Guests confirm their order on a sloping touch screen on top of a robot. This part carries the screen's housing on the cabin roof. Datum: roof's top face, robot's centre plane, drive axle; x right, y rearward, z up.

- Housing underside: flat, tilted 24 degrees, rising rearward, passing through y −124.6, z 45.7 mm.
- Housing screws: four M4 from above, centred on that point, 110 mm apart in x, 64 mm along the slope.
- The display's sockets, 80 × 20 mm, come through 14 mm up the slope from that centre; plugs must reach them.
- Roof: 3 mm sheet, M4 screws from below at x ±81, y −152 and −114.
- A hand may press on the screen with 100 N.
- Screen and bracket must come off the roof without the housing being opened.
- Indoor, hidden; 2,000 a year.

A tilted seat over a level roof can be folded from one sheet if the legs are cut on a slant. I use 2 mm DC01, laser-cut, bent and zinc-plated.

The seat is 140 mm wide and 84 mm long, just enough round the housing screws. An opening of 86 × 30 mm frees the sockets. The weakest section is the 54 mm of sheet left beside it. Even with the full 100 N at mid-span, 100 × 140 / 4 / 36 mm³ = 97 MPa, below the steel's yield of at least 140 MPa.

The legs grow taller toward the rear, and their feet fold outward to lie flat on the roof. Outward feet keep the four roof screws clear of the seat.

Seat and feet both carry pressed-in M4 nuts. The roof screws can then be undone from the compartment below with no spanner above, and the screen lifts off on its bracket.

The model, in build123d:

```python
"""Screen bracket. Heights run from the floor: the roof's top face, z = 0 in the brief, lies at z = 984 here."""

import math
from build123d import *

SCREEN_TILT = 24
SCREEN_AT = (0, -139, 1037.5)
SOCKET_Y = 24
MID_Z = 712  # height of the seam between the robot's two compartments
BAY_H = 268
PLATE = 3
SHEET = 2
CLINCH = {3: 4.2, 4: 5.4, 5: 6.4, 6: 8.7}  # holes for self-clinching nuts
HALF_H = SHEET / 2 + BAY_H
ROOF_Z = MID_Z + HALF_H
ROOF_TOP = ROOF_Z + PLATE
RIGHT = (1, 0, 0)
BACK = (0, 1, 0)
UP = (0, 0, 1)
DOWN = (0, 0, -1)
UNDER = (Align.CENTER, Align.CENTER, Align.MAX)
CUT = Mode.SUBTRACT


def at(x, y, z, up=UP, along=None):
    """A place whose z axis points along up."""
    return Plane((x, y, z), x_dir=along or (BACK if up[0] else RIGHT), z_dir=up).location


SIDES = {"right": 1, "left": -1}


def grid(place, dx, dy, z=0):
    """Two or four places round the middle of place, dx and dy apart."""
    return [place * Pos(x, y, z) for x in sorted({-dx / 2, dx / 2}) for y in sorted({-dy / 2, dy / 2})]


SCREEN = Location(SCREEN_AT, (SCREEN_TILT, 0, 0))
screen_screws = grid(SCREEN * Pos(0, 10, 0), 110, 64, -10.5)
screen_bracket_screws = grid(at(0, -133, ROOF_Z, DOWN), 162, 38)  # undone from the compartment below, so that the screen lifts off on its bracket


def holes(spots, d, depth=12):
    """Holes along the shanks of screws that stand at spots."""
    with Locations(*[p * Pos(0, 0, 0.5) for p in spots]):
        Cylinder(d / 2, depth + 0.5, align=UNDER, mode=CUT)


def fold(face, x, y, toward, width, t, angle=90):
    """A bend of inner radius t that leaves the sheet on face at (x, y); gives the plane of the flange, with y pointing away from the bend."""
    root = face.location * Pos(x, y, 0) * Rot(0, 0, toward - 90)
    centre = 2 * t if angle > 0 else -t
    line = Plane(root * Pos(0, 0, centre))
    section = Face.make_rect(width, t, Plane(root * Pos(0, 0, t / 2) * Rot(90, 0, 0)))
    revolve(section, Axis(line.origin, line.x_dir * math.copysign(1, angle)), abs(angle))
    return Plane(root * Pos(0, 0, centre) * Rot(angle, 0, 0) * Pos(0, 0, -centre))


def flange(face, x, y, toward, width, length, t, angle=90):
    """A bend with a plain flange behind it."""
    plane = fold(face, x, y, toward, width, t, angle)
    extrude(Face.make_rect(width, length, Plane(plane.location * Pos(0, length / 2, 0))), t, dir=plane.z_dir)
    return plane


top = Plane(SCREEN * Pos(0, 10, -13 - SHEET))
flat, length = 70 - 2 * SHEET, 84
with BuildPart() as p:
    with BuildSketch(top):
        Rectangle(2 * flat, length)
        with Locations((0, SOCKET_Y - 10)):
            RectangleRounded(86, 30, 4, mode=CUT)
    extrude(amount=SHEET)
    for sx in SIDES.values():
        leg = fold(top, sx * flat, 0, 90 - sx * 90, length, SHEET, -90)
        upper = [leg.from_local_coords((x, 0)) for x in (length / 2, -length / 2)]
        a, b = [leg.to_local_coords(Vector(v.X, v.Y, ROOF_TOP + 2 * SHEET)) for v in upper]
        with BuildSketch(leg):
            Polygon((-length / 2, 0), (length / 2, 0), (a.X, a.Y), (b.X, b.Y), align=None)
        extrude(amount=SHEET)
        flange(leg, (a.X + b.X) / 2, (a.Y + b.Y) / 2, 90 - sx * SCREEN_TILT, (a - b).length, 17, SHEET)
    holes(screen_screws, CLINCH[4], 6)
    holes(screen_bracket_screws, CLINCH[4])

result = p.part
```
